Two of these posts hold the nose deck of a quadcopter 25 mm above its floor plate, one on each side of the camera. An M3 screw enters 5 mm from below and another 6 mm from above, both on the post's axis and both tightened fully, and the face of an upright camera plate lies 4.5 mm from that axis. The 25 mm also sets how firmly the deck grips the camera plates, so it has to be held closely; 40,000 are needed a year.

A post with a thread in each end does the job with two screws and no nuts. It is turned from 6061-T6 bar, which machines and taps cleanly, and both end faces are cut square to the 25 mm length.

The ends are 5.5 mm across, which leaves 1.75 mm to the camera plate. If they were smooth, the post would turn with its screws when they are tightened or undone. Both ends are therefore knurled along their 4.5 mm, to 5.5 mm over the crests, so that pliers can hold the post. The 28 straight grooves are 0.25 mm deep, which leaves 5 mm across their roots, and they run out in the outer chamfers, so the end faces stay whole. Each thread is 7.5 mm deep, so neither screw can bottom before its head is tight. The 2.5 mm tapping hole runs right through, so no chips stay trapped.

Between the ends the post narrows to 4.6 mm to save weight. Where the thread reaches into this waist, 9.5 mm² of metal remains, which yields only at about 2,600 N. Small chamfers lead the screws in and keep the end faces free of burrs.

CAD program (build123d, mm):

```python
"""Front standoff, with knurled ends."""

from build123d import *

PLATE_T = 2.5
DECK_T = 2
BUTTON_HEADS = {2: (3.5, 1.3, 1.3), 3: (5.7, 1.65, 2)}  # ISO 7380: head diameter, head height, key
BAY_H = 23  # between bottom plate and top plate
Z_LIP = BUTTON_HEADS[3][1]
Z_BOTTOM = Z_LIP + PLATE_T
Z_ARM = Z_BOTTOM + PLATE_T
Z_TOP = Z_ARM + BAY_H
Z_DECK = Z_TOP + DECK_T
POST_D, POST_WAIST_D, POST_END, POST_THREAD = 5.5, 4.6, 4.5, 7.5
FRONT_POST_L = Z_DECK - Z_ARM
LEAD_IN = 0.3
KNURL_GROOVES, KNURL_DEPTH = 28, 0.25  # straight, 90 degree V


def turned(profile):
    """A solid of revolution about Z from corners (radius, z)."""
    with BuildPart() as body:
        with BuildSketch(Plane.XZ):
            with BuildLine():
                Polyline(*profile, close=True)
            make_face()
        revolve(axis=Axis.Z)
    return body.part


length = FRONT_POST_L

r, waist, c = POST_D / 2, POST_WAIST_D / 2, LEAD_IN
half = [(1.5, POST_THREAD), (1.5, c / 2), (1.5 + c / 2, 0), (r - c, 0), (r, c), (r, POST_END), (waist, POST_END + 1)]
with BuildPart() as post:
    add(turned([(1.25, POST_THREAD), *half, *[(x, length - z) for x, z in reversed(half)], (1.25, length - POST_THREAD)]))
    with BuildSketch():  # the knurl of both ends; its grooves pass outside the waist and the end faces
        with PolarLocations(r, KNURL_GROOVES, 180 / KNURL_GROOVES):
            RegularPolygon(KNURL_DEPTH, 4)
    extrude(amount=length, mode=Mode.SUBTRACT)

result = post.part
```
